After the coils are in, each stator slot needs a closure that stops wires from slipping out toward the rotor and insulates them from the tooth tips.

Measured from the motor's axis, the slot begins at radius 28.5 mm, where it is 4.07 mm wide, and opens to the bore through a 2 mm mouth. Its sides spread by 7.5° each. A 0.25 mm lining covers the sides up to radius 28.5 but leaves the mouth open; it stands 3 mm out of the 60 mm core at each end. Wire fills the slot outward from the closure and should lose as little room as possible. The supply is 115 V, and a capacitor in series with one winding can raise its voltage above that. The whole stator is varnished afterwards.

The motor has 24 slots, so we need 144,000 a year.

A solid stick would close the mouth, but it would take wire room and leave a bare path at its edges. I use polyester film, 0.25 mm thick, cut to strips and folded hot into a channel.

The back of the channel is round and lies across the mouth at radius 28.5 mm. Its two legs run outward to 33 mm, against the inside of the lining. Their straight part laps it by about 2.7 mm, so a wire finds no direct way to the iron. The channel is open toward the coil, and wire fills its inside too.

The legs follow the slot's spread: the channel is about 4.0 mm wide near its back and 4.8 mm at the open edge. Spreading coils press the legs outward until the varnish sets.

Length is 66 mm, level with the lining's ends, so the edges of the core are covered as well.

CAD program (build123d, mm):

```python
"""Slot wedge. A channel under the slot's mouth, whose legs lap inside the liner."""

from math import cos, radians, sin, tan
from build123d import *

STACK = 60
SLOTS = 24
SLOT_IN = 28.5
SLOT_ROUND = 37
TOOTH = 3.4
LINER, WEDGE_ROUND, WEDGE_END, CUFF = 0.25, 30.25, 33, 3


def slope(angle):
    return tan(radians(angle))


def slot_half(x, inset=0):
    return x * slope(180 / SLOTS) - (TOOTH / 2 + inset) / cos(radians(180 / SLOTS))


def slot(inset=0, start=SLOT_IN, end=SLOT_ROUND):
    """A stator slot on +x, between parallel-sided teeth: square at start, round beyond end."""
    end += inset * sin(radians(180 / SLOTS))
    with BuildSketch() as outline:
        with BuildLine():
            sides = Polyline([(x, side * slot_half(x, inset)) for x, side in ((end, 1), (start, 1), (start, -1), (end, -1))])
            TangentArc(sides @ 1, sides @ 0, tangent=sides % 1)
        make_face()
    return outline.sketch


with BuildPart() as wedge:
    with BuildSketch():
        add(slot(LINER, WEDGE_END, WEDGE_ROUND))
        add(slot(2 * LINER, WEDGE_END, WEDGE_ROUND), mode=Mode.SUBTRACT)
    extrude(amount=STACK / 2 + CUFF, both=True)

result = wedge.part
```
